When the lid of a petrol lighter shuts, this piece puts out the flame and then keeps the vapour in. It travels with the lid.

Heights are from the top of the wick tube, on its axis, lid shut.
- Wick tube: its end is a cone, 3.2 mm across at 0 and 4.6 mm at -1.2.
- Wick: 2.5 mm thick, standing up to +3.5.
- Lid plate: top at +1.1, with a 5.6 mm hole.
- Cup above the plate: bore 6.8 mm, roof at +7.6.
- Spring in the cup: 6.4 mm outside, 5.4 mm inside, pushing down with 1.9 N at a length of 5.4 mm.
- The lid swings on an axis 25.8 mm to one side, at -2.0. The piece must clear the wick on the way, and must not fall out of the open lid.
- It must seat even if lid and tube are 0.2 mm out of line.
- It meets flame briefly and petrol always. Yearly need: 30,000.

A thin cap that finds its own centre seals better than one fixed to the lid, so this one floats. It is turned from C360 brass in one setting, which keeps the sealing mouth true to the body.

The 4.0 mm bore seats part-way down the cone. With the cap centred, the mouth's front edge passes the wick's tip by about 0.2 mm as the lid swings up; a 3.5 mm bore would catch it. Off centre, it can brush the soft wick. The bore is 5.5 mm deep, which leaves 1.3 mm above the wick.

The body is 5.0 mm in diameter, so it has 0.3 mm of room all round in the plate's hole and fits inside the spring. A collar, 6.3 mm by 0.5 mm, takes the spring's push. In the cup's 6.8 mm bore it leaves the snuffer 0.25 mm of float each way, enough for a lid 0.2 mm out of line. With the lid shut it stands 0.6 mm above the plate, so the spring's whole force goes to the cone. With the lid open it drops onto the plate and keeps the snuffer in.

CAD program (OpenSCAD, mm):

```openscad
/*
Snuffer, mouth down. Z = 0 is its mouth, which seats 0.69 mm below the top of the wick tube.

DECK_TOP and KEEPER_Y are heights from the middle of the case, 13.0 mm below the top of the wick tube.
*/

$fn = 96;

DECK_TOP = -0.5;
WICK_TUBE_D = 4.6;
WICK_TUBE_L = 13.5;
NOZZLE_D = 3.2;
NOZZLE_L = 1.2;
SNUFFER_D = 5.0;
SNUFFER_BORE = 4.0;
SNUFFER_L = 6.5;
SNUFFER_DEEP = 5.5;
COLLAR_D = 6.3;
COLLAR_T = 0.5;
DROP = 0.6;
SNUFFER_SEAT = DECK_TOP + WICK_TUBE_L - NOZZLE_L * (SNUFFER_BORE - NOZZLE_D) / (WICK_TUBE_D - NOZZLE_D);
KEEPER_T = 0.8;
KEEPER_Y = 13.3;
KEEPER_TOP = KEEPER_Y + KEEPER_T;
COLLAR_AT = KEEPER_TOP + DROP - SNUFFER_SEAT;
eps = 0.01;

module collar() {
    translate([0, 0, COLLAR_AT])
        cylinder(d = COLLAR_D, h = COLLAR_T);
}

module bore() {
    translate([0, 0, -eps])
        cylinder(d = SNUFFER_BORE, h = SNUFFER_DEEP + eps);
}

difference() {
    union() {
        cylinder(d = SNUFFER_D, h = SNUFFER_L);
        collar();
    }
    bore();
}
```
